Two M3 screws hold down the front of a UAV's wing. The fuselage under them is foam, which can't hold a thread; this piece gives them one.

- Datum: middle of the wing's flat seat, on the screws' line; z up.
- Screws at x ±34.5, reaching to z −6. They are undone for every trip.
- A 5.5 mm bush round each screw presses on the piece at z 0.
- In flight each screw pulls up with 8 N.
- The foam has an opening from x −29 to 29 just behind the screws' line. Beyond it the foam under the seat is 6 mm thick, and thicker toward the wall; it is usable out to x ±40.
- Leads pass through the opening, so keep the middle slim.
- It is put in from the side, before the fuselage halves are closed, and must also line them up.
- 100 a year.

A single bar across the fuselage holds both threads at the right distance and pegs the two halves together. It is printed in PA12, lying on its flat, with M3 × 5 heat-set inserts because the screws are undone often.

The bar is 77 mm long. Its ends are 11 mm round, centred 4 mm below the seat and cut flat at z 0. The flat is only 7.5 mm wide, so the foam closes over the bar's shoulders. Over 9 mm of length they offer 3.5 × 9 = 31 mm², and 8 N presses with 0.26 MPa even without glue. Both screws stand within these ends, so the pull goes straight into the foam.

Between the ends the bar only ties and aligns. It is cut back to a T with a 1.5 mm flange and a 1.5 mm web, which saves mass and leaves room for the leads. The roots are rounded to 1.5 mm.

CAD program (FreeCAD, mm):

```python
"""Nut bar."""

import math

import FreeCAD as App
import Part
from FreeCAD import Vector

SIDES = (1, -1)  # left, right
WING_SCREW_X = 34.5
NUT_BAR, NUT_BAR_SUNK, NUT_END, NUT_WEB = (11, 77), 4, 9, 1.5  # it is round where it is keyed into the walls
M3_HOLE = 3.4

d, long = NUT_BAR
half_flat = math.sqrt((d / 2) ** 2 - NUT_BAR_SUNK ** 2)
left = Vector(-long / 2, -half_flat, 0)
bottom = Vector(-long / 2, 0, -NUT_BAR_SUNK - d / 2)
right = Vector(-long / 2, half_flat, 0)
profile = Part.Wire([
    Part.Arc(left, bottom, right).toShape(),
    Part.LineSegment(right, left).toShape(),
])
bar = Part.Face(profile).extrude(Vector(long, 0, 0))

# a T between the ends, with round roots
web_length = long - 2 * NUT_END
for side in SIDES:
    corner = Vector(-web_length / 2, side * (NUT_WEB + d) / 2 - d / 2, -NUT_WEB - d)
    pocket = Part.makeBox(web_length, d, d, corner)
    long_edges = [e for e in pocket.Edges if e.BoundBox.XLength > web_length / 2]
    bar = bar.cut(pocket.makeFillet(NUT_WEB, long_edges))

for side in SIDES:
    x = side * WING_SCREW_X
    bar = bar.cut(Part.makeCylinder(1.97, 5, Vector(x, 0, -5)))  # M3 heat-set inserts
    bar = bar.cut(Part.makeCylinder(M3_HOLE / 2, 2 * d, Vector(x, 0, -d)))

result = bar
Part.show(result)
```
